Two half-round handles on a lamp guard are screwed together at their ends so they act as one ring, yet come apart to change lamps. This part sits on one handle's end and receives the screws. The handle's arm there is 8 mm stainless rod, running outward from the guard and leaning 7.5 degrees away from the joint, with its centre 21.7 mm from the joint's middle at this part's inner face. The other handle brings a flat tongue, 10 mm high, that lies against this part's outer face with two 5 mm holes, 6 mm to either side of the joint's middle; the screws are M4 by 8 and the tongue takes 4 mm of that. When the guard is lifted by one handle's end, up to 200 N passes upward through the joint. Expect disinfectant, UV-C and bare hands; 400 a year.

The joint needs two threads and a good weld to a round rod, and a small flat bar gives both. I laser-cut it from 4 mm 304, which matches the handle for welding, then tap it, tumble it and electropolish it with the guard.

The 4 mm thickness uses all the thread that an M4 by 8 screw has left after the tongue. The bar is 10 mm high, like the tongue, with M4 threads 6 mm to either side of the joint's middle. Its free end runs 12 mm past the middle and has 2 mm corners for bare hands.

The other end is hollowed to the rod, with about 0.05 mm of clearance at the inner face, so the weld has a close seat there; the rod's lean opens the gap to about 0.6 mm at the outer face. With 200 N at the joint's middle, the lever to the rod's face is 17.7 mm: 3.5 N m over 4 x 10² / 6 = 67 mm³ gives about 53 MPa, against a yield of 215 MPa after welding.

CAD program (CadQuery, mm):

```python
"""Hoop lug."""

from math import radians, tan
import cadquery as cq

UPRIGHT_OFFSETS = [15 * k - 82.5 for k in range(12)]
HOOP_D = 8
HOOP_HALF = UPRIGHT_OFFSETS[-1]
LAP_T = 4
LAP_H = 10
LAP_R = 168.5
LAP_END = 12
LAP_COPE = 2.5
LAP_SCREWS = (-6, 6)


def lap_outline(radius):
    """Half of the bar between the handles' ends; it is coped to the handle's arm where that passes its inner face, at this radius."""
    arm = radius * tan(radians(90 - HOOP_HALF))
    length = LAP_END + arm - HOOP_D / 2 + LAP_COPE
    return (
        cq.Sketch()
        .push([(length / 2 - LAP_END, 0)])
        .rect(length, LAP_H)
        .reset()
        .vertices("<X")
        .fillet(2)
        .reset()
        .push([(arm, 0)])
        .circle(HOOP_D / 2 + 0.05, mode="s")
        .reset()
    )


radius = LAP_R - LAP_T
hole = 4

result = (
    cq.Workplane("XY")
    .placeSketch(lap_outline(radius))
    .extrude(LAP_T)
    .faces(">Z")
    .workplane(origin=(0, 0, 0))
    .pushPoints([(x, 0) for x in LAP_SCREWS])  # screws
    .hole(hole)
)
```
